- Job: soften the end stop of a robot's turning waist, so that steel doesn't strike steel.
- Heights are from the floor, radii from the waist axis.
- It sits on the flat flank of a fixed steel tongue. The flank runs from radius 165 to 195 mm and from height 191 to 250 mm.
- A steel finger on the turning part comes flat against it. The finger covers heights 232 to 264 mm and reaches out to radius 196 mm.
- First contact must come at least 10 mm before the finger would reach the flank.
- Load: 2,450 N m of drive torque, or 13.6 kN at radius 180 mm.
- Oil mist and scale dust, 0 to 40 °C.
- It is replaced after a hard crash.
- 600 a year, one on each side of the tongue.

The pad has to survive oil and take a heavy push in little depth, so I use hard NBR, about 90 Shore A, 12 mm thick. It is a plain block with no holes, glued on.

The pad is 28 mm along the radius and 44 mm high, which leaves a margin on the 30 × 59 mm flank. Set 1 mm below the tongue's top, it meets the finger over 17 mm of its height. At full torque that is 13,600 / (28 × 17) = 29 MPa. The rubber will be squeezed hard there, so it is a wearing part and its recovery has to be tested. The height below the finger adds glued area, about 1,220 mm² in all.

A steel-rule die cuts the outline from 12 mm strip in one stroke. The 3 mm corner radii suit a bent rule and leave no sharp corner to peel.

The part in FreeCAD (millimetres):

```python
"""Waist buffer, drawn lying flat: x runs along the radius, y along the height, and z = 0 is the glued face. The origin lies at radius 180 and height 227."""

import FreeCAD as App
import Part
from FreeCAD import Vector

BUFFER_THICKNESS, BUFFER_CORNER = 12, 3  # rubber pads of 90 Shore A on the stops
WAIST_BUFFER = (28, 44)


def plate(size, thickness, corner):
    blank = Part.makeBox(size[0], size[1], thickness, Vector(-size[0] / 2, -size[1] / 2, 0))
    upright = [e for e in blank.Edges if abs(e.BoundBox.ZLength - thickness) < 0.001]
    return blank.makeFillet(corner, upright)


result = plate(WAIST_BUFFER, BUFFER_THICKNESS, BUFFER_CORNER)
Part.show(result)
```
